A robot's mop sits on an arm that a spring pushes outward, and a toothed piece, turning freely on the arm's pivot, has to draw the arm in against 0.14 N m and let it out again by 36 degrees, yet leave it free to be knocked inward. The pivot is a 32.1 mm sleeve with 6 mm of height between arm and bearing plate; seen from above, with angles counted anticlockwise from the arm at home and the arm swinging out anticlockwise, a 14-tooth pinion of module 0.6, 4.5 mm wide, stands 23.4 mm from the pivot at 175.5 degrees, and a post on the arm, 4 wide, runs outward from radius 20.5 at -20 degrees. The motor gives 0.3 N m at the pivot and 0.6 at most, there is no grease, and 100,000 pieces are needed a year.

It slides dry on its sleeve, so I choose acetal, with a 32.4 mm bore. The pinion's distance calls for a gear of 64 teeth. The swing uses only 36 degrees of it, 6.4 teeth, so I keep 12 and have nearly two to spare at the worse end. The rest is a plain ring 2 mm thick.

A dog stands on the outward side of the arm's post. Turning inward, it pushes the post along; turning outward, it lets the spring follow. If something hits the mop, the post simply leaves the dog, and the teeth feel nothing.

At 0.6 N m the dog bears 27 N at 22.5 mm. It is 3 mm high and almost 4 mm thick where it leaves the ring, which gives about 15 MPa. The teeth see 31 N, or about 27 MPa at the root. At 5.8 mm high the piece fits under the plate, and it comes out of a simple two-part mould.

The part in FreeCAD (millimetres):

```python
"""Mop sector."""

import math
import FreeCAD as App
import Part
from FreeCAD import Vector

MODULE = 0.6
SECTOR_TEETH = 64
MOP_SWING = (-20, 22.5, 4)
SECTOR_WIDTH = 5.8


def polar(r, angle):
    return Vector(r * math.cos(math.radians(angle)), r * math.sin(math.radians(angle)), 0)


def toothed(teeth, first, count):
    """A sector of involute teeth of 20 degrees with backlash, counted from the one toward +x."""
    pitch_r = MODULE * teeth / 2
    base, tip, root = pitch_r * math.cos(math.radians(20)), pitch_r + MODULE, pitch_r - 1.25 * MODULE

    def roll(r):
        return math.degrees(math.sqrt(max(r * r / base / base - 1, 0)) - math.acos(min(base / r, 1)))

    def half(r):
        return 90 / teeth - math.degrees(0.035 / pitch_r) + roll(pitch_r) - roll(r)

    edges = []
    last = Vector(0, 0, 0)
    for k in range(first, first + count):
        for side, radii in ((-1, (root, pitch_r, tip)), (1, (tip, pitch_r, root))):
            flank = [polar(r, 360 * k / teeth + side * half(r)) for r in radii]
            edges.append(Part.LineSegment(last, flank[0]).toShape())
            edges.append(Part.Arc(*flank).toShape())
            last = flank[-1]
    edges.append(Part.LineSegment(last, Vector(0, 0, 0)).toShape())
    return Part.Face(Part.Wire(edges))


def sector(bore, first, count, high=SECTOR_WIDTH):
    """Turns freely on its arm's pivot. Its dog draws the arm in by the post, and lets the spring push it out"""
    angle, r, d = MOP_SWING
    z_axis = Vector(0, 0, 1)

    teeth = toothed(SECTOR_TEETH, first, count).extrude(Vector(0, 0, high))

    # The hub's seam lies under the teeth
    hub = Part.makeCylinder(bore / 2 + 2, high)
    hub.rotate(Vector(0, 0, 0), z_axis, 360 * (first + (count - 1) / 2) / SECTOR_TEETH)

    corners = [
        Vector(bore / 2, d / 2 + 0.15, high - 3),
        Vector(r + d / 2, d / 2 + 0.15, high - 3),
        Vector(r + d / 2, d / 2 + 3, high - 3),
        Vector(bore / 2 - 1, d / 2 + 4.5, high - 3),
    ]
    dog = Part.Face(Part.makePolygon(corners + corners[:1])).extrude(Vector(0, 0, 3))
    dog.rotate(Vector(0, 0, 0), z_axis, angle)

    gear = hub.fuse(teeth).fuse(dog).removeSplitter()
    gear = gear.cut(Part.makeCylinder(bore / 2, high))

    # Chamfers the mouth of the bore
    size = 0.3
    lead_in = Part.makeCone(bore / 2 + size, bore / 2 - 0.5 * size, 1.5 * size)
    return gear.cut(lead_in)


result = sector(32.4, 22, 12)
Part.show(result)
```
